Each of a drone's two batteries is kept home by a ball-lock pin pushed in from the side. This part guides that pin on the outside of the cage's wall.

- The pin is 8 mm in diameter with a fixed grip of 30 mm.
- From the aircraft's middle plane, the battery's lug reaches from 202 to 214 mm; the wall's outer face is at 220 mm. The pin's balls open behind the lug. Play in the battery's rails lets the lug shift up to 0.75 mm either way.
- The wall is 1.2 mm sheet. Tapping screws, 4.2 x 9.5 mm, come from inside, 22 mm above and below the pin, through oversize holes so that the part can be set with the pin in.
- The wall ends 24 mm aft of the pin.
- A 9.7 kg battery pushes on the pin with up to 240 N.
- Gloved hands, rain, many battery changes; 120 a year.

The pin's grip fixes the thickness. With the battery in the middle of its play, 30 mm out from the lug's inner face is 232 mm, and the wall is at 220 mm, which would make the block 12 mm thick. That is too thick: when the lug sits 0.75 mm inboard, the balls would stop 0.75 mm short of its inner face and could not open, and an unlocked pin can shake out and free the battery. So the block is 10.5 mm thick, which brings the balls 0.75 mm clear of the lug even then.

Acetal suits a pin that goes in and out at every battery change: it slides dry, does not corrode and takes tapping screws directly. The lead-in leaves 9.5 mm of the hole to bear on, and the lug, at the inboard end of its play, pushes 17.5 mm inboard of the middle of that, so the hole's edge sees up to 240 / 76 + 6 x 240 x 17.5 / (8 x 9.5²) = 38 MPa. Acetal bears that. The hole is 8.3 mm with a 1 mm lead-in, to catch the pin from a gloved hand.

The two screw holes are 3.3 mm and stop 1.5 mm short of the outer face, so that face stays closed to water. At 40 x 64 mm the block covers the wall's oversize holes and stays 4 mm inside the wall's edge. Its corners have 5 mm radii and its outer edge a 1.5 mm chamfer, as hands pass it often. It is milled from plate; 120 a year would not repay a mould.

CAD program (OpenSCAD, mm):

```openscad
// Latch block. Guides a pack's lock pin. The origin is on the pin's axis at the wall's outer face, 220 mm from the aircraft's middle plane; z points outward, y up.

$fn = 96;
eps = 0.01;

PIN_D = 8;
BLOCK_L = 40;
BLOCK_H = 64;
BLOCK_T = 10.5;  // the pin's balls clear the lug even at the inboard end of its play
BLOCK_R = 5;
BLOCK_EDGE = 1.5;
BLOCK_SCREW_Z = 22;
BOTH = [-1, 1];

// A block with rounded corners and a chamfered top edge.
module block() {
    hull()
        for (x = BOTH, y = BOTH)
            translate([x * (BLOCK_L / 2 - BLOCK_R), y * (BLOCK_H / 2 - BLOCK_R), 0]) {
                cylinder(r = BLOCK_R, h = BLOCK_T - BLOCK_EDGE);
                translate([0, 0, BLOCK_T - BLOCK_EDGE])
                    cylinder(r1 = BLOCK_R, r2 = BLOCK_R - BLOCK_EDGE, h = BLOCK_EDGE);
            }
}

// A through bore, countersunk at the top.
module pin_bore(d, depth, sink) {
    r = d / 2;
    rotate_extrude()
        polygon([
            [0, -eps], [r, -eps], [r, depth - sink],
            [r + sink + eps, depth + eps], [0, depth + eps]
        ]);
}

// A blind hole with the drill's conical floor.
module blind_hole(d, depth) {
    r = d / 2;
    rotate_extrude()
        polygon([[0, -eps], [r, -eps], [r, depth], [0, depth + 0.6 * r]]);
}

difference() {
    block();
    pin_bore(PIN_D + 0.3, BLOCK_T, sink = 1);
    for (s = BOTH)
        translate([0, s * BLOCK_SCREW_Z, 0])
            blind_hole(3.3, BLOCK_T - 2.5);
}
```
